The rear of a robot arm's wrist joint needs a removable cover over its circuit board and cables, against rain and knocks. Zero is where the joint's axis crosses that of its side branch. The housing is 95 mm across and ends in a slanted cut, 57 mm behind zero on the branch's side and 23 mm on the other, with a 2 mm rubber gasket on it. Three M3 threads lie 39.5 mm from the axis, at 60°, 180° and 300° from the branch, in spot faces 43, 22 and 43 mm behind zero. Cables from the middle reach back to 74 mm, and keep that height until 16 mm from the axis toward the branch; screw heads 28.5 mm from the axis reach to 70 mm. The motor's sleeve, 66 mm across, ends 33.5 mm behind zero; the board and a bearing's three-armed carrier behind it are 65 mm across. Sixty covers a year, painted like the arm.

Sixty a year do not pay for a mould, and the slanted edge with three unequal pillars would be slow to mill. Sintered PA12 takes the shape as it is and can be painted.

The cap continues the 95 mm barrel under a shallow dome that ends 80.5 mm behind zero. With a 2.5 mm wall this leaves about 3.5 mm over the cables' height at the joint's axis and more over the screw heads. But the dome falls toward the branch, and 16 mm out it leaves the cables nearly 2 mm. A dome that ended at 79 mm would leave them less than 0.5 mm there, which the tolerance of sintering can use up. The dome's crown lies away from the branch, and its rim is rounded by 7 mm against knocks.

Three pillars inside stand on the housing's spot faces, so the screws press plastic on metal and not on the gasket. The cap's edge stops 1.6 mm from the housing, which squeezes the 2 mm gasket by a fifth, as long as the screws do not crush the plastic. They are set to 0.4 N m: that is about 670 N each, or 45 MPa under the head, and the full torque of a steel M3 joint would put three times as much on the PA12. Deep counterbores in the pillars let two M3 x 16 and one M3 x 40 screws do, in spite of the slant.

The pillars are 13 mm thick, with a flat on the inside, 34 mm from the axis. Without it the one opposite the branch would touch the motor's sleeve: both would end 33 mm from the axis. The flat leaves 1 mm to the sleeve and 2.1 mm of plastic beside the counterbores.

The screws lie inside the gasket, which therefore doesn't seal their holes, and rain that stands in the counterbores could creep past the heads into the joint. So a bead of neutral silicone goes under each head when the cap is fitted, and a new one whenever the cap has been off.

The part in CadQuery (millimetres):

```python
"""Wrist cap."""

import math
import cadquery as cq

CLEAR = {2.5: 2.9, 3: 3.4, 4: 4.5, 5: 5.5, 6: 6.6, 8: 9, 10: 11}
CAP_WALL = 2.5
GASKET_T = 2
PILLAR_FLAT = 34  # from the joint's axis; the motor's sleeve reaches out to 33

d, cap_top, dome_r = 95, 80.5, 230
seam_low, seam_high = 23, 57
cap_screws = (60, 180, 300)

r = d / 2
seam_slope = (seam_high - seam_low) / d
seam_z = -(seam_high + seam_low) / 2
lug_r = r - 8


def polar(r, angle):
    return r * math.cos(math.radians(angle)), r * math.sin(math.radians(angle))


def bosses(places, d, height):
    """Round bosses that reach down from their places."""
    result = cq.Workplane("XY")
    for place in places:
        result = result.add(cq.Workplane("XY", origin=place).circle(d / 2).extrude(-height))
    return result.combine()


def seam(lift=0):
    """The slanted plane between housing and cap; it looks toward the cap."""
    plane = cq.Plane(origin=(0, 0, seam_z), xDir=(0, 1, 0), normal=(-seam_slope, 0, -1))
    return cq.Workplane(plane).workplane(offset=lift)


def cap_lugs():
    """The spot faces on which the cap's pillars stand."""
    return [(x, y, round(seam_z - seam_slope * x) + 4) for x, y in (polar(lug_r, a) for a in cap_screws)]


def cap_screw_length(z):
    return 40 if cap_top + z > 50 else 25 if cap_top + z > 38 else 16


def cap_body(wall):
    """A barrel under a shallow dome, whose crown lies away from the stub."""
    dome = cq.Workplane("XZ", origin=(-0.15 * d, 0, dome_r - cap_top)).sphere(dome_r - wall)
    return (
        cq.Workplane("XY")
        .circle(r - wall)
        .extrude(-(cap_top + 5))
        .intersect(dome)
        .faces("%SPHERE")
        .edges()
        .fillet(7 - wall)
    )


# each with a flat toward the motor's sleeve
pillars = bosses(cap_lugs(), 13, 100).cut(
    cq.Workplane("XY").polygon(3, 4 * PILLAR_FLAT).extrude(150, both=True)
)
room = cap_body(CAP_WALL).cut(pillars)

cap = (
    cap_body(0)
    .cut(room)
    .intersect(seam(0.8 * GASKET_T).rect(3 * d, 3 * d).extrude(2 * d))
    .union(bosses(cap_lugs(), 9, 12))
)
for x, y, z in cap_lugs():
    hole = cq.Workplane("XY", origin=(x, y, z + 1)).circle(CLEAR[3] / 2).extrude(-81)
    # sealed with silicone under the screw's head
    head = cq.Workplane("XY", origin=(x, y, z + 6 - cap_screw_length(z))).circle(3.4).extrude(-80)
    cap = cap.cut(hole).cut(head)

result = cap
```
